The rotor of a tiny outrunner motor needs a top that joins shaft, magnet ring and propeller. Measure down from the face on which the propeller sits. Two M2 propeller screws, 5 mm apart, enter 2.1 mm. The shaft has a 2.02 mm press seat that ends 2.2 mm down, at a 2.8 mm collar. A steel ring, 14 mm outside and 12.8 mm inside, starts at 2.7 mm. Twelve magnets, 2.3 mm wide and 0.7 mm thick, stand evenly round its bore with their tops at 3.3 mm, 0.18 mm from the stator. The coils reach up to 2.55 mm and need cooling air. It spins at up to 63,000 rpm, on a full battery without the propeller, with 6.7 mN m at most. Make 12,000 a year.

With 0.18 mm between magnets and stator, the ring must run true to the shaft. Spigot, hollow and shaft hole are therefore turned in one chucking, from 6061 for low mass.

The middle is 2.2 mm thick. That holds the screws' 2.1 mm of thread without letting them through, and keeps 0.35 mm over the coils. The 2 mm bore grips the shaft's seat with 0.02 mm interference.

The 12.76 mm spigot leaves 0.02 mm all round for glue in the ring. Its lower 0.8 mm is milled into a comb of twelve slots, 2.4 mm wide, which space the magnets, so no gluing jig is needed.

Beyond 4.3 mm radius the top is cut down between six spokes, 1.8 mm wide. A curved slot in each gap opens to the coils and lets air through. The torque puts only 1.3 N on each screw.

The part in build123d (millimetres):

```python
"""Bell. z is up; the face on which the propeller sits is at z = 10.4."""

from build123d import *

M2 = 2
LEAD_IN, GLUE_GAP = 0.15, 0.02
BELL_D = 14
RING_T = 0.6
SEAM_Z = 7.7
BELL_TOP, BELL_TOP_D, BELL_EDGE_Z, BELL_CEILING = 10.4, 9.4, 9, 8.2
SPIGOT_H, BELL_ROOM_D = 0.6, 11.6
SPOKES, SPOKE_W, VENT_R, VENT_FILLET, VENT_Z = 6, 1.8, 4.3, 0.9, 8.7
SLOT_R, SLOT_W, SLOT_ARC, SLOT_Z = 5.15, 1.6, 20, BELL_CEILING - 0.1  # opens each vent to the coils
POLES = 12
COMB_H, COMB_SLOT = 0.8, 2.4                    # teeth on the spigot space the magnets
BELL_BORE = 2
PROP_SCREWS = 5
FROM_START = (Align.MIN, Align.CENTER)


def level(z):
    return Plane.XY.offset(z)


def outline(corners, plane=Plane.XY):
    """A closed polygon; a corner's third number is its radius."""
    with BuildSketch(plane, mode=Mode.PRIVATE) as sketch:
        with BuildLine():
            Polyline(*(corner[:2] for corner in corners), close=True)
        make_face()
        for u, v, radius in (corner for corner in corners if len(corner) == 3):
            fillet(sketch.vertices().sort_by_distance((u, v))[0], radius)
    return sketch.sketch


def vent_plan():
    with BuildSketch(mode=Mode.PRIVATE) as plan:
        Circle(BELL_D / 2 + 2)
        Circle(VENT_R, mode=Mode.SUBTRACT)
        with PolarLocations(0, SPOKES):
            Rectangle(BELL_D, SPOKE_W, align=FROM_START, mode=Mode.SUBTRACT)
        fillet([v for v in plan.vertices() if Vector(v).length < VENT_R + 0.1], VENT_FILLET)
    return plan.sketch


SPIGOT_D = BELL_D - 2 * RING_T - 2 * GLUE_GAP
MAGNET_TOP = SEAM_Z - SPIGOT_H
COMB_Z = MAGNET_TOP - COMB_H
BELL_PROFILE = [(0, BELL_TOP), (BELL_TOP_D / 2, BELL_TOP), (BELL_D / 2 - 0.3, BELL_EDGE_Z), (BELL_D / 2, BELL_EDGE_Z - 0.4), (BELL_D / 2, SEAM_Z), (SPIGOT_D / 2, SEAM_Z),
                (SPIGOT_D / 2, COMB_Z), (BELL_ROOM_D / 2, COMB_Z), (BELL_ROOM_D / 2, BELL_CEILING), (0, BELL_CEILING)]

with BuildPart() as bell:
    revolve(outline(BELL_PROFILE, Plane.XZ), Axis.Z)
    extrude(level(VENT_Z) * vent_plan(), amount=BELL_TOP - VENT_Z, mode=Mode.SUBTRACT)
    with BuildSketch(level(SLOT_Z)), PolarLocations(0, SPOKES):
        SlotArc(Edge.make_circle(SLOT_R, start_angle=180 / SPOKES - SLOT_ARC / 2, end_angle=180 / SPOKES + SLOT_ARC / 2), SLOT_W)
    extrude(amount=VENT_Z - SLOT_Z, mode=Mode.SUBTRACT)
    with BuildSketch(level(COMB_Z)), PolarLocations(BELL_ROOM_D / 2, POLES):
        Rectangle(2 * (BELL_D - BELL_ROOM_D), COMB_SLOT)
    extrude(amount=COMB_H, mode=Mode.SUBTRACT)
    Hole(BELL_BORE / 2)
    chamfer(bell.edges().filter_by(GeomType.CIRCLE).filter_by(lambda edge: abs(edge.radius - BELL_BORE / 2) < 1e-6).sort_by(Axis.Z)[0], LEAD_IN)
    with GridLocations(PROP_SCREWS, 0, 2, 1):
        Hole(M2 / 2)

result = bell.part
```
